Design the fork that holds one front caster of an 8.2 kg mower. Origin: ground under the swivel axis; z up; mm.

- Wheel: radius 31, hub 23.2 wide. It turns on a fixed steel axle of Ø5.96, which a head and a clip secure outside the legs, 31 apart.
- Swivel stem: steel, pressed up from below. Its knurled seat is Ø8.06 and 16.5 long, over a head of Ø13 × 2.4.
- Bearing above: underside z 84. The fork may touch only its inner ring, which is Ø12.5 outside.
- The wheel must trail and follow either way. Everything that swivels stays within radius 52, as the cutter's comb begins at 52.7.
- Worst loads: the whole mower on one caster, 80 N down; half its weight sideways at the axle, 40 N.

It runs in wet grass, mud and grit, and is sometimes hosed. 40,000 a year.

Side load decides the legs. Taken by one leg, 40 N with a 33 mm lever up to the crown gives 1,320 N mm. There the leg is 3.8 mm thick and about 25 mm wide, so it bends at some 22 MPa, well within glass-filled nylon's strength. Injection moulding gives legs, crown and collar in one piece.

The axle lies 19 mm behind the swivel axis. The wheel then sweeps a 50 mm radius, inside the 52 mm allowed. The slot leaves 0.6 mm on each side of the hub and 4 mm over the tyre, and widens downwards so that the mould's slide can leave.

The stem's bore is 8.0 mm and 18 mm long, so the 8.06 mm knurl bites along its whole seat. The axle's holes are 5.92 mm, only 0.04 mm tight, because head and clip hold it.

A collar rises to the bearing and ends at 11.8 mm diameter, so it bears on the inner ring alone.

The part in build123d (millimetres):

```python
"""Caster fork."""

import math
from build123d import *

CASTER_R = 31
TRAIL = 19
DRAFT = 0.6
FLOOR_Z = 84
FORK_HALF, FORK_GAP, FORK_BORE_R, CROWN_Z = 15.5, 12, 4, (66, 70)
FORK_SLOT = [(FORK_GAP + 0.7, 0), (FORK_GAP - 0.3, CROWN_Z[0] - 2), (FORK_GAP - 2.3, CROWN_Z[0])]
CASTER_AXLE = dict(r=2.98, head_r=5, head=2, groove_r=2.5, groove=0.75, at=2 * FORK_HALF + 0.3, tip=2.5)


def tan(degrees):
    return math.tan(math.radians(degrees))


def profile(*points):
    """A half section (radius, z), to be revolved about z."""
    return Face(Wire.make_polygon([(r, 0, z) for r, z in points]))


def peg(radius, z0, z1, draft=DRAFT):
    """A boss or a cored hole: radius at z0, narrowing towards z1."""
    return Solid.revolve(profile((0, z0), (radius, z0), (radius - abs(z1 - z0) * tan(draft), z1), (0, z1)), 360, Axis.Z)


def across(points, y0, y1):
    """A prism along y whose outline (x, z) is the same on both sides."""
    return Solid.extrude(Face(Wire.make_polygon([(x, y0, z) for x, z in points] + [(-x, y0, z) for x, z in points[::-1]])), (0, y1 - y0, 0))


low, high = CROWN_Z
with BuildPart() as fork:
    with BuildSketch(Plane.YZ):
        with Locations((TRAIL, CASTER_R)):
            Circle(8)
        with Locations((-7, high - 3), (13, high - 3)):
            Circle(3)
        make_hull()
    extrude(amount=FORK_HALF, taper=1)
    mirror(about=Plane.YZ)
    add(across(FORK_SLOT, -20, 40), mode=Mode.SUBTRACT)
    revolve(profile((0, high - 1), (7.4, high - 1), (7.4, FLOOR_Z - 2), (5.9, FLOOR_Z - 1.5), (5.9, FLOOR_Z), (0, FLOOR_Z)), Axis.Z)
    add([peg(FORK_BORE_R, low, FLOOR_Z, 0), peg(FORK_BORE_R + 0.4, low, low + 0.5, 45)], mode=Mode.SUBTRACT)
    with Locations((0, TRAIL, CASTER_R)):
        Cylinder(CASTER_AXLE["r"] - 0.02, 4 * FORK_HALF, rotation=(0, 90, 0), mode=Mode.SUBTRACT)

result = fork.part
```
